The upper deck of a delivery robot's base: wheels hang below it and the cargo body stands above. Datum: centre of its underside; x across, y to the rear, mm.
- Six posts below, M6: (±201, ±103), (±52, -188).
- Two suspension forks at (±143, -60). From each centre: M6 at (-13, -15) and (13, 15), 4 mm dowels at (13, -15) and (-13, 15). Each pushes up with 260 N, 780 N in bumps.
- Two rear castor brackets at (±143, 160), turned 10°, outer ends forward, M4 on 114 × 44, up to 105 N each.
- Rubber buffers strike the underside at (±143, -8) and (±143, -132).
- Four body supports, two M6 each at 34 pitch: (±136, -176) and (±120, 95), turned 15°, inner ends toward y = 0.
- Lidar on top: M3, 62 square, about (0, -139).
- 22 mm cable grommets: (0, 165), (-62, -142).
- A 19 mm push button faces forward at y = -234, 31 below the datum.
- The shell around it leaves 476 × 506, with round corners; M4 at (±90, -112), (±50, 205). Brackets under its seam: M4 at (±208.5, -57.3), (±207.8, -81.3).
- Up to 7.5 kg; 2,000 a year.

Nearly everything here is a hole in one plane, so a laser-cut plate does the job without tooling. I take 4 mm mild steel: M4 screws get a full diameter of thread in the plate itself, which saves nuts under castor brackets and shell. It weighs about 6.5 kg, inside the allowance.

The outline follows the shell with about 8 mm to spare. Fork and post screws pass through 6.6 mm holes, but the forks' dowels get 4.1 mm holes, since they set the direction of the wheels. The plate stays whole where the buffers strike.

The push button needs an upright face. Rather than add a bracket, I bend a 44 mm wide tab down from the front edge, with 4 mm of relief on each side so that the bend doesn't tear into the plate. Its 19.2 mm hole lies 31 mm below the underside. Threads and dowel holes are made in a jig, and powder coating follows with both masked.

The part in FreeCAD (millimetres):

```python
"""Deck plate."""

import math
import FreeCAD as App
import Part
from FreeCAD import Vector

SIDES = (-1, 1)
CORNERS = [(-1, -1), (1, -1), (-1, 1), (1, 1)]
CLEAR = {2: 2.4, 3: 3.4, 4: 4.5, 5: 5.5, 6: 6.6}  # clearance holes, ISO 273 medium
WALL = 3  # large mouldings
DRAFT = 1.5
PLATE = 4  # decks: a full diameter of thread for M4
BASE_PLAN = (245, 260, 750, 120)
BASE_FOOT = 70
BASE_SHOULDER = 221
BASE_LEAN = 5
BASE_TILT = math.atan2(BASE_LEAN, BASE_SHOULDER - BASE_FOOT)
BASE_SCREWS = [(s * x, y) for x, y in ((90, -112), (50, 205)) for s in SIDES]
BASE_SEAM = -70
CLEAT_FOOT = 36
CLEAT_PITCH = 24
CAP_Z = 161
DECK_Z, DECK_INSET = 192, 15
POSTS = [(sx * 201, sy * 103) for sx, sy in CORNERS] + [(s * 52, -188) for s in SIDES]
BUTTON_Y, BUTTON_TAB, BUTTON_D = -234, 44, 19  # power button behind the cap
DECK_WAY = (-62, -142)  # for the leads of lidar and dock receiver
DUCT_AT = (0, 165)
LIDAR_Y = -139
LIDAR_PITCH = 62
SUPPORT_PITCH = 34
SUPPORT_TURN = 15


def location(x, y, turn=0):
    return App.Placement(Vector(x, y, 0), App.Rotation(Vector(0, 0, 1), turn))


SUPPORTS = [location(s * x, y, s * turn) for x, y, turn in ((136, -176, -SUPPORT_TURN), (120, 95, SUPPORT_TURN)) for s in SIDES]
CASTOR_X = 143
CASTOR_Y = 160
CASTOR_TURN = 10
HAT_PITCH = (114, 44)
REAR_CASTORS = [location(s * CASTOR_X, CASTOR_Y, -s * CASTOR_TURN) for s in SIDES]
PIVOT_Y = -60
FORK_SCREWS, FORK_DOWELS = [(s * 13, s * 15) for s in SIDES], [(-s * 13, s * 15) for s in SIDES]
DOWEL_HOLE = 4.1
ROCKERS = [location(s * CASTOR_X, 0) for s in SIDES]
GROMMET_D = 22


def half_edges(plan, inset, way):
    """Side, corner, end, corner and side of the front (way -1) or the back (1). The sides lean in by the draft."""
    half, nose, r_end, r_corner = plan
    lean = math.radians(DRAFT)
    out = Vector(math.cos(lean), math.sin(lean), 0)
    along, hub = Vector(-out.y, out.x, 0), Vector(0, nose - r_end, 0)
    across = half * out.x - r_corner - out.dot(hub)
    centre = hub + out * across + along * math.sqrt((r_end - r_corner) ** 2 - across ** 2)
    onward, r = (centre - hub).normalize(), r_corner - inset
    points = [Vector(half - inset / out.x, 0, 0), centre + out * r, centre + (out + onward).normalize() * r, centre + onward * r]
    right, left = [[Vector(s * p.x, way * p.y, 0) for p in points] for s in (1, -1)]
    return [
        Part.LineSegment(right[0], right[1]).toShape(),
        Part.Arc(right[1], right[2], right[3]).toShape(),
        Part.Arc(right[3], Vector(0, way * (nose - inset), 0), left[3]).toShape(),
        Part.Arc(left[3], left[2], left[1]).toShape(),
        Part.LineSegment(left[1], left[0]).toShape(),
    ]


def base_outline(inset):
    return Part.Wire(half_edges(BASE_PLAN, inset, -1) + half_edges(BASE_PLAN, inset, 1)[::-1])


def spots(places, holes):
    points = [place.multVec(Vector(x, y, 0)) for place in places for x, y in holes]
    return [(p.x, p.y) for p in points]


def grid(at, pitch):
    return [(at[0] + sx * pitch[0] / 2, at[1] + sy * pitch[1] / 2) for sx, sy in CORNERS]


def discs(places, d):
    return [Part.makeCylinder(d / 2, PLATE, Vector(x, y, 0)) for x, y in places]


def on_forks(holes):
    return spots(ROCKERS, [(x, PIVOT_Y + y) for x, y in holes])


def bent_section(x, root, front, foot, t):
    """The section at x of a strip t thick, from root to front and down to foot, bent with an inside radius of t."""
    hub = Vector(x, front + 2 * t, -t)
    slant = Vector(0, -1, 1).normalize()
    top, bottom = Vector(x, root, t), Vector(x, root, 0)
    outer, inner = Vector(x, front, foot), Vector(x, front + t, foot)
    outer_top, outer_side = hub + Vector(0, 0, 2 * t), hub - Vector(0, 2 * t, 0)
    inner_top, inner_side = hub + Vector(0, 0, t), hub - Vector(0, t, 0)
    return Part.Face(Part.Wire([
        Part.LineSegment(top, outer_top).toShape(),
        Part.Arc(outer_top, hub + slant * (2 * t), outer_side).toShape(),
        Part.LineSegment(outer_side, outer).toShape(),
        Part.LineSegment(outer, inner).toShape(),
        Part.LineSegment(inner, inner_side).toShape(),
        Part.Arc(inner_side, hub + slant * t, inner_top).toShape(),
        Part.LineSegment(inner_top, bottom).toShape(),
        Part.LineSegment(bottom, top).toShape(),
    ]))


SUPPORT_SCREWS = spots(SUPPORTS, [(s * SUPPORT_PITCH / 2, 0) for s in SIDES])
HAT_SCREWS = spots(REAR_CASTORS, grid((0, 0), HAT_PITCH))
CLEAT_X = BASE_PLAN[0] + BASE_SEAM * math.tan(math.radians(DRAFT)) - WALL - (DECK_Z - BASE_FOOT) * math.tan(BASE_TILT)
CLEATS = [location(s * CLEAT_X, BASE_SEAM, 90 - s * (90 + DRAFT)) for s in SIDES]
CLEAT_HOLES = [(8 - CLEAT_FOOT, s * CLEAT_PITCH / 2) for s in SIDES]
CLEAT_SCREWS = spots(CLEATS, CLEAT_HOLES)

root = BUTTON_Y + 4 * PLATE
deck = Part.Face(base_outline(DECK_INSET)).extrude(Vector(0, 0, PLATE))

# reliefs beside the button's tab
relief = BUTTON_TAB + 8
deck = deck.cut(Part.makeBox(relief, 60, PLATE, Vector(-relief / 2, root - 60, 0)))

holes = discs([DUCT_AT, DECK_WAY], GROMMET_D)
holes += discs(POSTS + on_forks(FORK_SCREWS) + SUPPORT_SCREWS, CLEAR[6])
holes += discs(on_forks(FORK_DOWELS), DOWEL_HOLE)
holes += discs(grid((0, LIDAR_Y), (LIDAR_PITCH, LIDAR_PITCH)), CLEAR[3])
holes += discs(BASE_SCREWS + HAT_SCREWS + CLEAT_SCREWS, 4)  # tapped
deck = deck.cut(holes)

tab = bent_section(-BUTTON_TAB / 2, root, BUTTON_Y, CAP_Z - DECK_Z - 18, PLATE).extrude(Vector(BUTTON_TAB, 0, 0))
tab = tab.cut(Part.makeCylinder(BUTTON_D / 2 + 0.1, 2 * PLATE, Vector(0, BUTTON_Y, CAP_Z - DECK_Z), Vector(0, 1, 0)))

result = deck.fuse(tab).removeSplitter()
Part.show(result)
```
